When a robot docks to charge, sprung contacts press on three metal bars at its rear; this part holds the bars and insulates them from a steel wall. From the wall's face, the datum, the bars' fronts must stand 25 mm out. Each bar is 80 x 10 x 6 mm with round ends, lies level, and has two M4 threads 50 mm apart; the bars are 15 mm apart in height. At one thread of each, a cable lug is clamped from behind over a brass spacer, 6 mm across and 19 long. The wall has four M4 threads on 96 x 36 mm round an opening of 74 x 42. The robot's skin, 28.5 mm out, shows an 88 x 46 mm window. The circuit is 48 V and 15 A; 300 a year.

At 300 a year a mould does not pay, so I mill the block from GPO-3 glass-polyester sheet rated UL 94 V-0, which insulates well and takes up hardly any water. Acetal is easier to mill, but it burns readily, and here the plastic holds 15 A joints that can get hot. The glass blunts tools and makes harmful dust, so the block is cut with carbide under suction. It is 110 x 50 x 24 mm, larger than the skin's window, so its edges and fixing screws are hidden.

Three beds, 5 mm deep and 0.2 mm wider than the bars all round, keep them from turning. The bars stand 1 mm proud, so the dock's contacts touch metal first. Between the beds remain 4.6 mm of plastic.

Plastic creeps under a screw, even this one a little, and a loose lug at 15 A gets hot. So each lug's screw passes a 6.1 mm hole with the brass spacer, which takes the whole clamping force. The plastic under the bars is 24 - 5 = 19 mm thick, just the spacer's length, so with a flat back a block milled 0.1 mm too thick would be clamped too. A recess behind each lug, 1 mm deep, therefore leaves 18 mm there, and the lug bears on its spacer alone. The recess is 10 mm wide and reaches 17 mm from the screw towards the middle, for a lug 8 mm wide that reaches 14 mm. All three recesses lie within the wall's opening, so the block's seat stays whole. The screws at the bars' other ends just hold them, in 4.5 mm holes. Four counterbores, 5 mm deep, sink the fixing screws' heads below the face.

CAD program (CadQuery, mm):

```python
"""Contact block. Insulator on the rear wall; the three bars lie sunk in its face, at +z. Milled from GPO-3 sheet, UL 94 V-0."""

import cadquery as cq

CLEAR = {3: 3.4, 4: 4.5, 5: 5.5, 6: 6.6, 8: 9}  # clearance holes
HEAD_WAY = {4: 8, 6: 12, 8: 15}  # counterbores and holes that a screw's head passes
CONTACT_BLOCK = (110, 50, 24)
CONTACT_BAR = (80, 10, 6)
CONTACT_STEP = 15
CONTACT_SCREWS, CONTACT_SINK, BAR_SCREWS, BAR_SUNK, CONTACT_SLEEVE_D = (96, 36), 5, 50, 5, 6
LUG_WAY = (12, 10, 1)  # recess behind a lug: between the centres of its ends, width, depth

BARS = [(0, k * CONTACT_STEP) for k in (-1, 0, 1)]  # minus, dock sense, plus
TERMINALS = [(i * BAR_SCREWS / 2, v) for i, (_, v) in zip((1, -1, -1), BARS)]  # each clamps its lug on a brass sleeve
HOLDERS = [(-u, v) for u, v in TERMINALS]
LUG_WAYS = [(i * (BAR_SCREWS - LUG_WAY[0]) / 2, v) for i, (_, v) in zip((1, -1, -1), BARS)]  # from each terminal towards the middle

block = (
    cq.Workplane("XY")
    .box(*CONTACT_BLOCK, centered=(True, True, False))
    .edges("|Z")
    .fillet(4)
    .faces(">Z")
    .workplane(origin=(0, 0, 0))
    .pushPoints(BARS)
    .slot2D(CONTACT_BAR[0] + 0.4, CONTACT_BAR[1] + 0.4)
    .cutBlind(-BAR_SUNK)
    # keeps the plastic shorter than the sleeves, so that the lugs bear on these alone
    .copyWorkplane(cq.Workplane("XY"))
    .pushPoints(LUG_WAYS)
    .slot2D(LUG_WAY[0] + LUG_WAY[1], LUG_WAY[1])
    .cutBlind(LUG_WAY[2])
    .faces(">Z")
    .workplane(origin=(0, 0, 0))
    .pushPoints(HOLDERS)
    .hole(CLEAR[4])
    .pushPoints(TERMINALS)
    .hole(CONTACT_SLEEVE_D + 0.1)
    .rarray(*CONTACT_SCREWS, 2, 2)
    .cboreHole(CLEAR[4], HEAD_WAY[4], CONTACT_SINK)
)

result = block
```
